At one end of a welding positioner's beam, a folded rail cover and a flat end plate meet at a corner. Both need something solid to screw to, at the upper and at the lower edge; the two corners are mirror images, and I want one piece for both, 200 a year.

Measure height from the face of the beam's steel strip, depth from the underside of the cover's top, and length from the beam's end. The strip's edge lies at depth 26, and the strip runs on inward from there.

The cover's two M6 screws come in at heights 23 and 58, 15 from the end. The end plate's four M6 enter from the end at height/depth 10/15, 45/15, 81/39 and 81/75. The cover's front wall is at height 93. Along the beam there is 170 free. Allow for a person leaning on the cover, about 500 N.

Six M6 threads in two directions need real depth, which sheet doesn't have, so this is a block of S235 bar that can be welded to the strip.

The main leg is 40 deep and 90 high. It overlaps the strip by 14 and stops 3 short of the cover's front wall. The last end-plate screw lies at depth 75, too far for that leg. A second leg, 19 thick, reaches out to 86 at the top and takes the two outer screws near its middle. The corner between the legs is milled away, which saves 46 × 71 × 50 mm³, or about 1.3 kg.

The block is 50 long. To serve both corners it is tapped on both ends, and the cover's holes are repeated 10 either side of its middle. Six threads of the twelve stay empty, and the welder can't pick the wrong hand. Each thread is 12 deep, twice the screw's diameter.

CAD program (CadQuery, mm):

```python
"""End bracket. Stands on the strip at z = 0, so z is the height; the cover's top lies on y = 0, and depth runs to -y.

x runs along the beam from the block's middle, so the beam's end is at x = -25 or 25, by the corner.
"""

import cadquery as cq

FRONT_T = 20
RING_RACE = 720
RING_FACE = 58
RING_STEP = 15
RING_PILOT = 3
RING_SEAT = (604, RING_RACE + 4, 15)  # bore, outside, thickness before it is faced
RING_Y, RING_H = FRONT_T + RING_SEAT[2] - RING_PILOT, RING_FACE + RING_STEP
HUB_Y = RING_Y + RING_H - RING_PILOT
HUB_T = 25
BEAM_TUBE = (200, 100)
HUB_PROUD = 3
BEAM_Y = HUB_Y + HUB_T + HUB_PROUD
BEAM_FRONT = BEAM_Y + BEAM_TUBE[0]
STRIP = (120, 25)
STRIP_TOP = BEAM_FRONT + STRIP[1]
RAIL_COVER_T = 2
RAIL_COVER_TOP = 378
RAIL_COVER_SCREW_Y, RAIL_COVER_SCREW_IN = (378, 413), 15
BRACKET, BRACKET_LEG = (50, 40, 90), (86, 19)
BRACKET_TOP = RAIL_COVER_TOP - RAIL_COVER_T
END_SCREWS = [(365, 361), (400, 361), (436, 337), (436, 301)]
PITCH = {3: 0.5, 4: 0.7, 5: 0.8, 6: 1, 8: 1.25, 10: 1.5, 12: 1.75, 16: 2, 20: 2.5}
CORE = {3: 2.5, 4: 3.3, 5: 4.2, 6: 5, 8: 6.8, 10: 8.5, 12: 10.2, 16: 14, 20: 17.5}


def front():
    """A workplane whose own z points to +y; in it and the next, own y points to +z."""
    return cq.Workplane(cq.Plane(origin=(0, 0, 0), xDir=(-1, 0, 0), normal=(0, 1, 0)))


def side(s):
    """The bracket's right (s = 1) or left (s = -1) end, seen from outside."""
    return cq.Workplane(cq.Plane(origin=(s * BRACKET[0] / 2, 0, 0), xDir=(0, s, 0), normal=(s, 0, 0)))


def turned(outline):
    """A body of revolution about z from its (radius, z) outline."""
    return cq.Workplane("XZ").polyline(outline).close().revolve(360, (0, 0, 0), (0, 1, 0))


def tapped(d, depth):
    """A blind thread, down from z = 0, with the core hole three pitches deeper."""
    r, floor = CORE[d] / 2, -depth - 3 * PITCH[d]
    return turned([(0, 0), (d / 2, 0), (d / 2, -depth), (r, -depth), (r, floor), (0, floor - 0.6 * r)])


END_BRACKET = [(0, 0), (-BRACKET[1], 0), (-BRACKET[1], BRACKET[2] - BRACKET_LEG[1]), (-BRACKET_LEG[0], BRACKET[2] - BRACKET_LEG[1]), (-BRACKET_LEG[0], BRACKET[2]), (0, BRACKET[2])]

bracket = cq.Workplane("YZ").polyline(END_BRACKET).close().extrude(BRACKET[0] / 2, both=True)

thread = tapped(6, 12).val()
inset = BRACKET[0] / 2 - RAIL_COVER_SCREW_IN
cover_screws = [(s * inset, y - STRIP_TOP) for s in (-1, 1) for y in RAIL_COVER_SCREW_Y]
bracket = bracket.cut(front().pushPoints(cover_screws).eachpoint(lambda loc: thread.moved(loc), True))

for s in (1, -1):
    end_screws = [(s * (z - BRACKET_TOP), y - STRIP_TOP) for y, z in END_SCREWS]
    bracket = bracket.cut(side(s).pushPoints(end_screws).eachpoint(lambda loc: thread.moved(loc), True))

result = bracket
```
